- Tilts a robot's 5 kg tool by 115° each way between the cheeks of a fork, round the gears that turn the tool.
- Datum: wrist centre; y along the tilt axis, x towards the tool.
- Fork: slot 41 mm wide, free radius 34, but behind the axis a flat wall at x −31. The housing must enter through a 55 mm bore in a cheek.
- Seals 45 x 55 x 4 on both sides from y ±20. Bearings: 45 x 58 x 7 at y −24.5 to −31.5; 15 x 28 x 7 at y 43 to 50.
- Drive wheel against y 31.5: bore 15 mm, six M4 and a 4 mm pin at radius 16. Peak 24 N m.
- Inside: a bearing 35 mm across, y −20.5 to −31.5; a gear 32.1 across at y −10.5 to −19, its mate at x 10.5 to 19.
- The tool's sleeve screws in with M35 x 1.5; its 38 mm shoulder seats at x 24.
- 1,000 a year.

The way in decides the shape. Only a body under 55 mm passes the cheek's bore, so it is 54.5 mm across and 38 mm wide. Centred, its flat at x 24 would be just 26 mm high, too little for the sleeve's 38 mm shoulder. Thrown 4.5 mm towards the tool, the same body gives a flat of 38 x 38 mm, and with the flat cut it reaches 30.6 mm, inside the free radius. Towards the wall behind it comes to 29.2 mm at 115°, which leaves 1.8 mm.

C45 bar is turned for the concentric surfaces: two 45 mm trunnions for seals and bearing, the 15 mm stub, and the bearing seat. The off-centre body, the flat and the thread are milled.

The bore of 33 mm clears the gear by 0.45 mm all round. It stops at y 18, which leaves 13.5 mm of metal for the wheel's screws; 24 N m loads each with 24 / 0.016 / 6 = 250 N.

The weak spot is the M35 thread: at the sides of the flat only 1.5 mm stands outside it.

The gear's way in leaves the 35 mm bearing a shoulder only 1 mm high. The ring's own corner takes 0.6 mm or more of that, so its face would find 0.4 mm at best, and none behind a chamfer of 0.5 mm. The seat therefore goes 1 mm deeper than the bearing, to y −19.5, for a steel washer of 25 x 35 x 1 mm under the ring, and the shoulder's edge is only deburred. That leaves 0.5 mm between washer and gear, and 2 mm of metal between the seat and the M35 thread. The gear doesn't pass through the washer, so the designer of its shaft is asked to have the washer put on before the bearing, and to keep the shaft's collar under 25 mm.

The model, in CadQuery:

```python
"""Tilting housing, drawn from the wrist centre with z along the tilt axis (the brief's y) and the tool towards -x."""

import cadquery as cq

LEAD_IN = 0.5
RING_FIT = 0.02

WRIST_DOME = 58
DRUM_RADIUS = 32
DRUM_HALF = 31.5
SLEEVE_SEAT = 24
DRUM_THROW, DRUM_BODY = 4.5, (27.25, 19)  # radius and half width; the body lies off centre, so that it passes the seals' bores
TRUNNION_SEAL = (45, 55, 4)
TILT_BEARING = (15, 28, 7)
CROSS_BEARING = (15, 35, 11)
TILT_BEARING_AT = 43
CROSS_COLLAR = 20.5
CROSS_SEAT = CROSS_COLLAR - 1  # a washer of 25 x 35 x 1 backs the bearing, whose rounded corner would miss the low shoulder
SLEEVE_THREAD = (35, 1.5)  # its core of 33.5 passes the mitre gear, 32.1 over the tips
WHEEL_DOWEL = (16, 0)

trunnion = TRUNNION_SEAL[0] / 2
journal = TILT_BEARING[0] / 2
journal_end = TILT_BEARING_AT + TILT_BEARING[2]
cross_bore = (CROSS_BEARING[1] - RING_FIT / 2) / 2

# Turned drum, with the cross bearing's seat bored from below
drum = (
    cq.Workplane("XZ")
    .polyline([
        (trunnion - LEAD_IN, -DRUM_HALF),
        (trunnion, -DRUM_HALF + LEAD_IN),
        (trunnion, -DRUM_BODY[1]),
        (DRUM_RADIUS + 0.5, -DRUM_BODY[1]),
        (DRUM_RADIUS + 0.5, DRUM_BODY[1]),
        (trunnion, DRUM_BODY[1]),
        (trunnion, DRUM_HALF - LEAD_IN),
        (trunnion - LEAD_IN, DRUM_HALF),
        (journal, DRUM_HALF),
        (journal, journal_end - LEAD_IN),
        (journal - LEAD_IN, journal_end),
        (0, journal_end),
        (0, 18),
        (16.5, 18),
        (16.5, -CROSS_SEAT),  # the shoulder's edge is only deburred
        (cross_bore, -CROSS_SEAT),
        (cross_bore, -DRUM_HALF + LEAD_IN),
        (cross_bore + LEAD_IN, -DRUM_HALF),
    ])
    .close()
    .revolve(360, (0, 0, 0), (0, 1, 0))
)

body = (
    cq.Workplane("XY", origin=(-DRUM_THROW, 0, 0))
    .circle(DRUM_BODY[0])
    .extrude(WRIST_DOME, both=True)
)
drum = drum.intersect(body)

# Sleeve seat and its thread, with the tap run-out
thread_r = SLEEVE_THREAD[0] / 2
core_r = (SLEEVE_THREAD[0] - SLEEVE_THREAD[1]) / 2
thread_end = -SLEEVE_SEAT + 11
run_out = thread_end + 2 * SLEEVE_THREAD[1]
sleeve = (
    cq.Workplane("XZ")
    .polyline([
        (-DRUM_RADIUS, 0),
        (-DRUM_RADIUS, 28),
        (-SLEEVE_SEAT, 28),
        (-SLEEVE_SEAT, thread_r),
        (thread_end, thread_r),
        (thread_end, core_r),
        (run_out, core_r),
        (run_out, 0),
    ])
    .close()
    .revolve(360, (0, 0, 0), (1, 0, 0))
)
drum = drum.cut(sleeve, clean=False)

# M4 wheel screws: thread, then tap drill
for diameter, depth in ((4, 8), (3.3, 9.4)):
    wheel_screws = (
        cq.Workplane("XY", origin=(0, 0, DRUM_HALF))
        .polarArray(16, 30, 360, 6)
        .circle(diameter / 2)
        .extrude(-depth)
    )
    drum = drum.cut(wheel_screws, clean=False)

# Reamed dowel hole
dowel = (
    cq.Workplane("XZ", origin=(*WHEEL_DOWEL, DRUM_HALF))
    .polyline([
        (0, 0),
        (2 + LEAD_IN, 0),
        (2, -LEAD_IN),
        (2, -6),
        (1.9, -6),
        (1.9, -7),
        (0, -7.72),
    ])
    .close()
    .revolve(360, (0, 0, 0), (0, 1, 0))
)
drum = drum.cut(dowel, clean=False)

# Sync mark: faces the fork's mark for axis 5, and the flange's pin hole for axis 6
drum_mark = (
    cq.Workplane("YZ", origin=(0, 28, DRUM_BODY[1] - 4))
    .polyline([(0, 0), (0, 1.5), (-2, 1.5), (-2.9, 0)])
    .close()
    .revolve(360, (0, 0, 0), (1, 0, 0))
)
drum = drum.cut(drum_mark, clean=False)

result = drum
```
